This cover closes a rack data cable's plug from below. In mm: x from the plug's tip, y from its middle, z from its underside.

- Cage: takes a plug 18.35 wide; beyond x 52.4 the plug may drop 1.6. Latch shoulder x 33.8, top z 3.8, 62.5 N.
- Upper housing: seam z 2.25, rear x 67. Wall face y 8.4, from x 30.8 y 7.55, from x 44.7 y 8.6. Posts x 7.5–9.3, y 8.3–9.2, down to z 0. Toes x 8.5–10.4, y 8.4–9.1, top z 1.2. Tapped M1.6 holes x 51.5, y ±5.5. Cable notch 3.1 wide, x 65.5–67, to be shut up to z 3.5.
- Board: underside z 2.25; edges y 7.6, from x 29 y 6.1, end x 46.
- Shielding cord 0.7 thick, squeezed a quarter: y 8.05 from x 10.6, y 6.9 from x 30.6, across at x 47.
- Heat pad 4 x 9, x 24.85, pressed to 0.4.
- Label 23.6 x 14.8 x 0.1, x 33.6.
- Latch tooth x 59.5–62.5, y 8.7–9.1, down to z 0.8: stop it after 2.3, 10 N.
- 200,000 yearly.

The cover must shield, conduct heat and hold a latch load, so it is metal. Die-cast zinc, nickel plated, gives the thin skirts at this volume, and every feature opens up or down, so the die needs no slides.

The nose hooks over the toes without play, and its upper edge is eased so that it can swing shut. Two screws hold the rear. Their heads sink 0.1 mm below the underside, over 0.85 mm of metal.

Skirts about 0.65 mm thick lap the housing's wall. Behind x = 30.85 they thicken inward to form the lower latch shoulders. Ledges 0.6 mm wide carry the board, and between them the floor lies 0.4 mm lower, which sets the pad's squeeze. The cord's groove is 0.9 wide and 0.53 deep, so a 0.7 cord is pressed by 0.17.

A notch in each side ends at x = 64.8, where the tooth stops. The step outside the cage is cored, which leaves about 1.5 mm of metal below. The label's recess is 0.15 deep, so the label can't rub.

CAD program (build123d, mm):

```python
"""Base shell."""

from build123d import *

half = 18.35 / 2
nose_x = 52.4
stop_x = 4.2
shoulder_x = stop_x + 29.6
card_half = 8.2
card_z = 2.25
length = 67
lip_z = 5.8
seam_z = card_z
draft, core_draft, gap, edge_r, cast_r, lead_in = 0.5, 1.5, 0.1, 0.25, 0.3, 0.3
lip_x = 3.1
lip_half = 6.9
lip_t = 0.7
post_x = 7.5
bulkhead_x = 9.4
bulkhead_t = 1.2
toe_z = 1.2
hump_x = (56.6, 59.5)
step_x = (54.6, 62.6)
step_z = -1.5
screw_x = 51.5
screw_y = 5.5
screw_d = 1.6
head_d = 3.2
head_h = 1.3
label_x = 33.6
label_l = 23.6
label_w = 14.8
label_r = 0.8
label_recess = 0.15
groove_y, pocket_y, skirt_y, skirt_z = 8.6, 7.55, 8.5, 3.8
seat_z = head_h + gap
rear_wall = 1.5
cross_wall = 1.6
gasket_groove = (0.9, 0.53)
gasket_r = 1.2
stroke = 2.3
bridge_x = (hump_x[1], length)
tip_x = 31
shoulder_y = half - 0.3
shoulder_run = 1
tooth_x, tooth_z = (bridge_x[0], bridge_x[0] + 3), 0.8  # ends the stroke
body_half = 7.6
waist_x = 29
tail_half = 6.1
board_end = 46
ledge = 0.6
axis_z = 5.05
floor = card_z - 0.4
cable_d = 3
sides = (1, -1)
OUT = 12
screws = [(screw_x, s * screw_y) for s in sides]
bulkhead_end, room_end, inside_end, tip_slot_x = bulkhead_x + bulkhead_t, board_end + 2 * gap, length - rear_wall, tip_x - 2 * gap


def box(x0, x1, y0, y1=None):
    """Corners of a rectangle, about the middle if y1 is left off."""
    y0, y1 = (-y0, y0) if y1 is None else sorted((y0, y1))
    return [(x0, y0), (x1, y0), (x1, y1), (x0, y1)]


def mirrored(points):
    return [(x, -y) for x, y in points] + points[::-1]


def prism(points, start, end, taper=0, plane=Plane.XY, r=0, mode=Mode.ADD):
    """An outline with corners of radius r, extruded from start to end; a positive taper narrows it."""
    with BuildSketch(plane.offset(start), mode=Mode.PRIVATE) as sketch:
        Polygon(*points, align=None)
        if r:
            fillet(sketch.vertices(), r)
    extrude(sketch.sketch, abs(end - start), dir=plane.z_dir * (end - start), taper=taper, mode=mode)


def cut(*args, **words):
    prism(*args, **words, mode=Mode.SUBTRACT)


def strip(line, t, r, start, end, plane=Plane.XY, mode=Mode.ADD):
    """Sheet of thickness t along a middle line, bent at inner radius r."""
    with BuildSketch(plane.offset(start), mode=Mode.PRIVATE) as sketch:
        with BuildLine():
            FilletPolyline(*line, radius=r + t / 2)
        trace(line_width=t)
    extrude(sketch.sketch, end - start, dir=plane.z_dir, mode=mode)


def relieve_shoulders(z0, z1):
    """A slope from each shoulder's edge to the side, up which the cage's latch flap slides once lifted."""
    for s in sides:
        cut([(shoulder_x - shoulder_run, s * half), (shoulder_x, s * shoulder_y), (shoulder_x, s * half)], z0, z1)


def along_seam():
    """The gasket's middle line: down both sides, and across behind the board."""
    front_y, rear_y = skirt_y - gasket_groove[0] / 2, (tail_half + gap + pocket_y) / 2
    side = [(bulkhead_end, front_y), (waist_x + 0.45, front_y), (waist_x + 0.45 + front_y - rear_y, rear_y), (room_end + cross_wall / 2, rear_y)]
    return mirrored(side)


ledge_y, tail_ledge_y = body_half - ledge, tail_half - ledge
with BuildPart() as base:
    # Underside: the short lip, the floor and the step outside the cage
    prism(box(bulkhead_x, length, half), 0, lip_t)
    fillet(base.edges().filter_by(Axis.X).group_by(Axis.Z)[0], edge_r)
    prism(mirrored([(lip_x, lip_half), (post_x, lip_half), (post_x, card_half), (bulkhead_x, card_half)]), 0, lip_t)
    chamfer(base.edges().group_by(Axis.X)[0].sort_by(Axis.Z)[0], lead_in)
    prism([(nose_x, 0), (step_x[0], step_z), (step_x[1], step_z), (step_x[1], 0)], edge_r - half, half - edge_r, plane=Plane.XZ)
    # Rim, and two skirts that lap the top shell's walls and end in the lower latch shoulders
    prism(box(bulkhead_x, length, half), lip_t, seam_z, draft)
    prism(box(bulkhead_x, shoulder_x, half), lip_t, skirt_z, draft)
    cut(mirrored([(post_x, skirt_y), (tip_slot_x + gap / 2, skirt_y), (tip_slot_x + gap / 2, pocket_y + gap), (length, pocket_y + gap)]), seam_z, lip_z, -draft)
    relieve_shoulders(seam_z, skirt_z)
    # Room under the board between its ledges, core of the step, and the gasket's groove
    cut(mirrored([(post_x, ledge_y), (waist_x - ledge, ledge_y), (waist_x - ledge, tail_ledge_y), (board_end - ledge, tail_ledge_y)]), seam_z, floor, 2 * core_draft, r=0.5)
    cut(box(step_x[0], step_x[1] - 1, tail_half), seam_z, 0, 2 * core_draft, r=1)
    fillet(base.edges(Select.LAST).filter_by_position(Axis.Z, -gap, gap), cast_r)
    strip(along_seam(), gasket_groove[0], gasket_r - gasket_groove[0] / 2, seam_z - gasket_groove[1], seam_z, mode=Mode.SUBTRACT)
    # The nose is eased, so that it swings shut about the top shell's toes
    cut(box(post_x, bulkhead_end, skirt_y), floor, seam_z)
    cut([(bulkhead_x, skirt_z - 0.2), (bulkhead_end, skirt_z), (bulkhead_x, skirt_z)], -OUT, OUT, plane=Plane.XZ)
    for s in sides:
        cut(box(post_x, bulkhead_end, s * card_half, s * OUT), 0, toe_z)
        cut(box(tooth_x[0] - 0.3, tooth_x[1] + stroke, s * (groove_y - gap), s * OUT), tooth_z - gap, seam_z)  # for the slider's tooth
    prism(box(inside_end + gap, length - gap, cable_d / 2 - gap / 2), seam_z, axis_z - cable_d / 2 - gap / 2)  # shuts the anchor's notch
    with Locations(*[Pos(x, y, step_z) * Rot(180, 0, 0) for x, y in screws]):
        CounterBoreHole(screw_d / 2 + gap, head_d / 2 + gap, seat_z - step_z, seam_z - step_z)
    cut(box(label_x - label_l / 2 - 0.2, label_x + label_l / 2 + 0.2, label_w / 2 + 0.2), 0, label_recess, r=label_r + 0.2)

result = base.part
```
